- The upright stands on the deck of a pneumatic handling unit, behind a sliding cylinder block, and holds the valve manifold above both.
- Datum: the cylinder's axis, 85 mm above the deck; depth counts from the upright's rear face, which touches a control box.
- Deck: two M6 screws from below at ±22 mm, 15 mm deep in.
- Manifold: underside 82 mm above the axis, four M5 screws at ±11 mm, 5 and 24 mm in. With its valves it weighs about 2.5 kg.
- Cylinder block: 90 mm wide, its rear face 30 mm in when slid fully back; the upright is its end stop.
- In that position a round cover, 64 x 8 mm on the axis, stands out behind the block. So do two moving 16 mm rods, 52 mm above and below the axis, by 29 mm.
- 150 pieces a year.

Everything that stands out behind the cylinder block has to disappear into this piece. It is therefore a solid slab of 90 x 30 x 167 mm, milled from 6061 and painted, with pockets where the neighbours enter.

The cover gets a recess of 66 mm, 9 mm deep, which leaves 1 mm all round and behind it. The rods get through holes of 17.5 mm, about 0.75 mm clear on each side, so they never touch while they slide. Between recess and rod holes about 10 mm of metal remains. The flat face around them is the stop for the block.

The M5 threads in the top are 13 mm deep and the M6 threads in the foot 12 mm. Both end short of the rod holes. The manifold's weight is small for this section, so the pockets set the thickness and not the load.

The part in OpenSCAD (millimetres):

```openscad
// Upright. Carries the manifold. With the cylinder block slid fully back, its round cover and the two rods lie in it.
//
// The origin is on the cylinder's axis, in the rear face; depth runs along +y. +x is a side of the piece.

$fn = 96;
eps = 0.01;

// diameter, pitch, tap drill
M5 = [5, 0.8, 4.2];
M6 = [6, 1, 5];

FOOT_H = 84;
COLUMN_H = 179;
RAIL_H = 18;
SADDLE_T = 22;
RAIL_TOP = FOOT_H + RAIL_H;
COLUMN_Z = RAIL_TOP + SADDLE_T;
DECK_T = 10;
DECK_Z = COLUMN_Z + COLUMN_H;
DECK_TOP = DECK_Z + DECK_T;
STRIP_Z = 398;
HEAD_W = 90;
UPRIGHT_Y = 14;
UPRIGHT_T = 30;
UPRIGHT_TOP = 82;
GUIDES = [[0, -52], [0, 52]];
GUIDE_ROOM = 17.5;
STRIP_COVER_D = 64;
STRIP_COVER_T = 8;
STRIP_COVER_ROOM = 1;
FLOOR_SCREW_X = 22;
UPRIGHT_LOW = DECK_TOP - STRIP_Z;
MANIFOLD_SCREWS = pair(11, [19, 38]);
UPRIGHT_FEET = pair(FLOOR_SCREW_X, [UPRIGHT_Y + UPRIGHT_T / 2]);

function pair(a, others) = [for (b = others, side = [-1, 1]) [side * a, b]];

// A hole down from z = 0.
module hole(d, depth) {
    translate([0, 0, -depth])
        cylinder(d = d, h = depth + eps);
}

// Blind hole that ends in the drill's point.
module drilled(d, depth) {
    rotate_extrude()
        polygon([
            [0, -depth - d / 2 / tan(70)],
            [d / 2, -depth],
            [d / 2, eps],
            [0, eps]
        ]);
}

// Blind thread, drilled three pitches deeper.
module tapped(thread, depth) {
    hole(thread[0], depth);
    drilled(thread[2], depth + 3 * thread[1]);
}

difference() {
    translate([-HEAD_W / 2, 0, UPRIGHT_LOW])
        cube([HEAD_W, UPRIGHT_T, UPRIGHT_TOP - UPRIGHT_LOW]);

    for (p = GUIDES)
        translate([p[0], UPRIGHT_T, p[1]])
            rotate([-90, 0, 0])
                hole(GUIDE_ROOM, UPRIGHT_T + eps);

    translate([0, UPRIGHT_T, 0])
        rotate([-90, 0, 0])
            hole(STRIP_COVER_D + 2 * STRIP_COVER_ROOM, STRIP_COVER_T + STRIP_COVER_ROOM);

    for (p = UPRIGHT_FEET)
        translate([p[0], p[1] - UPRIGHT_Y, UPRIGHT_LOW])
            rotate([180, 0, 0])
                tapped(M6, 12);

    for (p = MANIFOLD_SCREWS)
        translate([p[0], p[1] - UPRIGHT_Y, UPRIGHT_TOP])
            tapped(M5, 13);
}
```
